Four quadcopter arms meet under the body, and this part closes the joint from below. Positions are in mm from the middle of the flight boards, with y fore and aft.

It has to:
- press on four arm roots, each 17.5 wide and 35.5° off the cross axis, centred on the outer screws;
- take the heads of ten M3 screws from below, at (±35.4, ±47.1), (0, ±32) and (±15.4, ±32.8);
- carry a 613 N pull between the front and rear arms at full thrust;
- let the flight-board screws be fitted and removed while it stays in place: M3, heads 5.7 across, on 30.5 and 20 squares, seating on the plate above the arms;
- clear two transmitter screw heads, 5.7 across, at (±15.25, 53.75);
- weigh no more than 20 g.

We need 2,000 a year, and it should not matter which end faces forward.

The pull and the board screws compete for the same middle. One large window would pass the screws but cut the path between front and rear arms. Four diagonal slots, 6.5 mm wide, each reach a hole of both patterns and pass a 5.7 mm head with 0.4 mm all round. The centre stays solid. The narrowest section steps through the slots: 13.5 mm between their inner ends and 3 mm outside each outer end, 19.5 mm in all, so at 2 mm thick the pull gives 613/39 = 15.7 MPa.

Carbon-epoxy plate keeps it to about 17 g (58 cm² × 0.2 cm × 1.5 g/cm³).

Ears reach 6.5 mm beyond the outer screws and stay just inside the arms' edges. A straight end from ear to ear would run under the transmitter's screw heads, so each end has a shallow bay back to y = 50.5, which clears them by 0.4 mm. Both ends are alike, so the plate fits either way round.

It is drilled and routed from one face, then tumbled. The 0.3 mm lead-ins are on that face, which is fitted downward, where the screws enter.

The part in build123d (millimetres):

```python
"""Clamp plate."""

import math
from build123d import *

CLAMP_T = 2
LEAD_IN = 0.3  # in the frame's screw and nut holes, on the face that is cut from; from the other, a screw's point leads it in
M3_HOLE = 3.2
MOTOR_DIAGONAL, MOTOR_Y = 360, 118.5
MOTOR_X = math.sqrt((MOTOR_DIAGONAL / 2) ** 2 - MOTOR_Y**2)
ARM_ANGLE = 35.5  # from the cross axis
EAR_SCREW_U, POST_SCREW_U = -123, -147.5  # a middle post's screw passes through the arm
CENTRE_SCREW_Y = 32  # on the centre line, between a left and a right arm
WAIST_X = 21.5
WAIST_R = 5
EAR_TIP_R, EAR_BACK_R = 2, 4
STACK_PITCH, MINI_PITCH = 30.5, 20  # standard flight controller and speed controller patterns
CLAMP_WAIST_Y = 20
CLAMP_EAR_REACH, CLAMP_EAR_V = 6.5, (-7.5, 6)  # its ears lie a little inside the arms' edges
CLAMP_END_X, CLAMP_END_Y, CLAMP_END_R = 20, 50.5, 20  # a shallow bay in each end lets the transmitter's screw heads pass
ACCESS_W = 6.5  # passes the head of an M3 stack screw, ISO 4762 or ISO 7380


def from_arm(u, v=0):
    """Where a point of the rear left arm lies on the plates."""
    p = Vector(u, v).rotate(Axis.Z, ARM_ANGLE)
    return MOTOR_X + p.X, MOTOR_Y + p.Y


def four_corners(x, y, about_y=0):
    return [(-x, about_y - y), (x, about_y - y), (x, about_y + y), (-x, about_y + y)]


def rounded_polygon(corners):
    """A face through corners (x, y, radius), each rounded to its own radius."""
    with BuildSketch(mode=Mode.PRIVATE) as face:
        Polygon(*[(x, y) for x, y, _ in corners], align=None)
        for x, y, radius in corners:
            if radius:
                fillet(face.vertices().sort_by_distance((x, y, 0))[0], radius)
    return face.sketch


def mouths(piece):
    """The upper rims of the holes made last."""
    return piece.edges(Select.LAST).filter_by(GeomType.CIRCLE).group_by(Axis.Z)[-1]


EAR_SCREWS = four_corners(*from_arm(EAR_SCREW_U))
CENTRE_SCREWS = [(0, -CENTRE_SCREW_Y), (0, CENTRE_SCREW_Y)]
NUTS = EAR_SCREWS + CENTRE_SCREWS
MIDDLE_POSTS = four_corners(*from_arm(POST_SCREW_U))

ear_u = EAR_SCREW_U + CLAMP_EAR_REACH
inner_r, outer_r = (pitch / math.sqrt(2) for pitch in (MINI_PITCH, STACK_PITCH))
with BuildPart() as plate:
    with BuildSketch():
        add(rounded_polygon([
            (0, 0, 0),
            (WAIST_X, 0, 0),
            (WAIST_X, CLAMP_WAIST_Y, WAIST_R),
            (*from_arm(ear_u, CLAMP_EAR_V[0]), EAR_TIP_R),
            (*from_arm(ear_u, CLAMP_EAR_V[1]), EAR_BACK_R),
            (CLAMP_END_X, CLAMP_END_Y, CLAMP_END_R),
            (0, CLAMP_END_Y, 0),
        ]))
        mirror(about=Plane.YZ)
        mirror(about=Plane.XZ)
        # The stack screws of either pattern go up through these slots, head and all, and seat on the main plate between the arm roots.
        # The middle stays solid: it carries the pull between the front and the rear arms
        with PolarLocations((inner_r + outer_r) / 2, 4, start_angle=45):
            SlotCenterToCenter(outer_r - inner_r, ACCESS_W, mode=Mode.SUBTRACT)
    extrude(amount=CLAMP_T)
    # Holes for the frame's screws; the plate is fitted with their lead-ins downward
    with Locations(NUTS, MIDDLE_POSTS):
        Hole(M3_HOLE / 2)
    chamfer(mouths(plate), LEAD_IN)

result = plate.part
```
